- Strips dirty water from a turning mop roller, so that it runs into a tray below.
- Datum: the roller's axis and its outer end. The roller is 45 mm across with 5 mm of soft pile, 176 mm long, and turns at 220 rpm.
- Three screw bosses face down, 9.2 mm above the axis and 27.8 mm ahead of it, at 24, 89 and 154 mm from the outer end, for 2.2 mm screws.
- The tray's near wall ends 4.5 mm above the axis, where its lip touches the pile.
- A latch stem passes upright 5.6 to 8.2 mm from the outer end, 29 to 33 mm ahead of the axis.
- A suction pipe, 6.7 mm across at the bosses' ends, stands upright 48 mm from the outer end, its middle 34.1 mm ahead of the axis.
- The pile drags on the edge with up to 11 N in all; a jam can bring 36 N for a moment.
- Always wet, with detergent and grit. 300,000 a year.

The three bosses lie in one plane, so a flat blade of 0.5 mm sheet will do. Quarter-hard stainless 304 keeps its edge and stays free of rust in dirty water. Holes and outline are stamped in one stroke. The blade is then tumbled until no burr is left, which would tear the pile and cut the owner's fingers while roller and tray are out; last it is passivated.

At the blade's height the pile's surface is √(22.5² − 8.7²) = 20.7 mm ahead of the axis. The edge stops at 19.2 mm, so it enters the pile by 1.5 mm: enough to wring it, and well short of the tube. The blade is 174 mm long, 1 mm short of the pile at each end.

It is 11.2 mm wide, but only 5.2 mm over the outer 13 mm, where the latch passes. Its front edge, 30.5 mm ahead of the axis, clears the suction pipe by 0.26 mm, a little more than the 0.2 mm that the screw holes let it shift.

Between screws 65 mm apart, 11 N bends it by less than 0.7 mm and stresses it to about 90 MPa at the middle hole. A jam at 36 N would reach some 300 MPa. Annealed 304 may yield from 205 MPa, and would keep a slight bend however quickly the drive cuts out. So the sheet is ordered quarter hard, which yields at some 500 MPa.

CAD program (OpenSCAD, mm):

```openscad
// Scraper, drawn in its place in the robot: the roller's axis runs along x at y = 94, z = 22.5, and its outer end is at x = -184. Ahead is -y, up is +z.

$fn = 96;
eps = 0.01;

SMALL_CLEAR = 2.6;
ROLLER = [94, 22.5];
ROLLER_D = 45;
ROLLER_X = [-184, -8];
SCRAPER_SCREWS = [for (x = [-160, -95, -30]) [x, 66.2]];

SCRAPER_Z = 31.2;
SCRAPER_SHEET = 0.5;  // quarter-hard stainless 304, stamped, tumbled until no burr is left, then passivated
CORNER_R = 0.5;

edge = ROLLER[1 - 1] - sqrt(pow(ROLLER_D / 2, 2) - pow(SCRAPER_Z - ROLLER[1], 2)) + 1.5;

// Rounds every corner of a sketch, outer and inner alike.
module rounded(r) {
    offset(r = -r) offset(r = 2 * r) offset(delta = -r) children();
}

module blade() {
    rounded(CORNER_R)
        polygon([
            [ROLLER_X[0] + 1, 69.5],
            [-170, 69.5],
            [-170, 63.5],
            [ROLLER_X[1] - 1, 63.5],
            [ROLLER_X[1] - 1, edge],
            [ROLLER_X[0] + 1, edge]
        ]);
}

difference() {
    translate([0, 0, SCRAPER_Z])
        linear_extrude(SCRAPER_SHEET) blade();

    for (at = SCRAPER_SCREWS)
        translate([at[0], at[1], SCRAPER_Z - eps])
            cylinder(d = SMALL_CLEAR, h = SCRAPER_SHEET + 2 * eps);
}
```
